Pump hose and mains cord meet a vacuum oven at the back of its control bay, on this plate. Seen from the front, x is from the case's left side and z from the bench.
- It lies on the case's rear flanges, which have M4 nuts at x 9.5 and 113, z 59.5, 237.5 and 415.5. The case spans z 20 to 455; the next cover begins at x 121.5.
- Pump port: M16 bulkhead at x 90, z 89. Under vacuum its KF25 hose pulls outward with 0.1 x π/4 x 25² = 49 N.
- Mains inlet, IEC C14: body cut-out 27.5 x 20 at x 58, z 170, with M3 screws 40 apart.
- Breaker: 12 mm neck at x 58, z 225.
- Earth: the plate carries mains, so an M4 stud is welded on its inner face at x 45, z 428, and wired to the case.
- Cooling air enters the bay from the side at z 213 to 311 and must get out here. Fingers must not get in.
- Volume: 2,000 a year.

All the connections share one flat plate, 120 x 433, so they can be fitted on the bench before it goes on. It has no folds, as the case's flanges already support its edges. Laser cutting makes the outline and every hole in one setup, without tools. DC01, powder coated, suits a dry indoor case. The earth stud is welded on first and capped while the plate is coated, so that its lug meets bare metal.

The sheet is 1.5 mm because it takes the pull of the hose and the push of the plug. The port is 37 mm from its nearest screw, so the 49 N has a short way to the frame.

The port's hole is 16.4 and the breaker's 12.4, each 0.4 over its thread. The six fixing holes are 5 mm for M4 and allow for scatter in the welded case.

Warm air rises, so six slots of 60 x 4 lie between z 360 and 415, above the side inlets. They give 14 cm², and a finger does not pass 4 mm.

The part in build123d (millimetres):

```python
"""Rear plate, seen from the front. Origin: the plate's centre, which lies at x 60.5, z 237.5 in the case.
Here y points up, and z runs from the outer face (z = 0) toward the case's front."""

from build123d import *

HEIGHT = 435
FOOT_H = 20
MIDDLE = FOOT_H + HEIGHT / 2
REAR_T = 1.5
SEAM = 0.5
FLANGE_HOLE = 9.5
PARTITION_X, PARTITION_FLANGE = 137, 32  # its hot face and its rear flange
REAR_SPLIT = PARTITION_X - PARTITION_FLANGE / 2
REAR_SCREW_ZS = (MIDDLE - 178, MIDDLE, MIDDLE + 178)
REAR_PLATE_SCREWS = [(x, z) for x in (FLANGE_HOLE, REAR_SPLIT - 8) for z in REAR_SCREW_ZS]
SIDE_R = 3
REAR_SLOT, REAR_SLOTS, REAR_SLOT_PITCH, REAR_SLOT_RISE = (60, 4), 6, 10, 150
VALVE = (90, 129)
VALVE_END = 27
ELBOW_RISE = 13
BIG = (10, 16)
PUMP_Z = VALVE[1] - VALVE_END - ELBOW_RISE
INLET, INLET_CUT, INLET_PITCH, BREAKER, BREAKER_D = (58, 170), (27.5, 20), 40, (58, 225), 12
PANEL_PLAY = 0.4
CLEAR = {3: 3.4, 4: 4.5, 5: 5.5, 6: 6.6}  # ISO 273
WIDE = {4: 5, 5: 6, 6: 7}  # across bends and welds
CUT = Mode.SUBTRACT


def about(centre, *points):
    return [(u - centre[0], v - centre[1]) for u, v in points]


centre = (REAR_SPLIT / 2, MIDDLE)
with BuildPart() as plate:
    with BuildSketch():
        RectangleRounded(REAR_SPLIT - 2 * SEAM, HEIGHT - 4 * SEAM, SIDE_R)
        with Locations(*about(centre, *REAR_PLATE_SCREWS)):
            Circle(WIDE[4] / 2, mode=CUT)
        with Locations(*about(centre, (VALVE[0], PUMP_Z))):
            Circle((BIG[1] + PANEL_PLAY) / 2, mode=CUT)
        with Locations(*about(centre, INLET)):
            RectangleRounded(*INLET_CUT, 2, mode=CUT)
            with GridLocations(INLET_PITCH, 0, 2, 1):
                Circle(CLEAR[3] / 2, mode=CUT)
        with Locations(*about(centre, BREAKER)):
            Circle((BREAKER_D + PANEL_PLAY) / 2, mode=CUT)
        with Locations((0, REAR_SLOT_RISE)), GridLocations(0, REAR_SLOT_PITCH, 1, REAR_SLOTS):
            SlotOverall(*REAR_SLOT, mode=CUT)
    extrude(amount=REAR_T)

result = plate.part
```
